Four of these uprights, 480 a year, carry the top frame of a floor-standing laser cabinet used indoors in silicon dust; with the operator leaning on the worktop, one may take 1.5 kN. Each stands on a flat sole plate and reaches the underside of a 40 mm wide rail 630 mm above it, with its outer face flat against the side skin. A levelling foot's stud rises 30 mm through the sole plate beside it, its near surface 43.5 mm in from that skin, and an 8 mm peg that catches the side panel is joined to the post 510 mm up.

This is a plain strut between two flat faces, so I saw it square from 40 x 40 x 2 mm S235 tube, 630 mm long, and weld it in. It needs no holes or machining.

The width follows from its neighbours. A 40 mm tube matches the rail above, gives the skin a flat face to be welded to, and stays 3.5 mm clear of the levelling foot's stud. A 50 mm tube would run into that stud.

Strength doesn't decide the wall: the section is about 40² - 36² = 300 mm², so 1,500 N gives 5 MPa. Sole plate and rail cover the open ends, which keeps dust out of the tube. It is powder coated with the finished frame.

The model, in build123d:

```python
"""Post."""

from build123d import *

CUT = Mode.SUBTRACT
TOP = 800
BOTTOM = 100
WORKTOP_T = 2
BASE_T, BASE_GAP = 15, 3  # the base plate lies only on its milled pads; this gap to rails, liner and skins takes up the weldment's scatter of 2
BASE_TOP = TOP - WORKTOP_T
BASE_Z = BASE_TOP - BASE_T
FRAME_TOP = BASE_Z - BASE_GAP
TUBE, TUBE_WALL, TUBE_R = 40, 2, 3  # frame tube
SOLE_T = 10
SOLE_TOP = BOTTOM + SOLE_T
POST_L = FRAME_TOP - TUBE - SOLE_TOP
w = TUBE
h = TUBE
wall = TUBE_WALL
r = TUBE_R
length = POST_L

with BuildPart() as tube:
    with BuildSketch():
        RectangleRounded(w, h, r)
        RectangleRounded(w - 2 * wall, h - 2 * wall, max(r - wall, 0.5), mode=CUT)
    extrude(amount=length)

result = tube.part
```
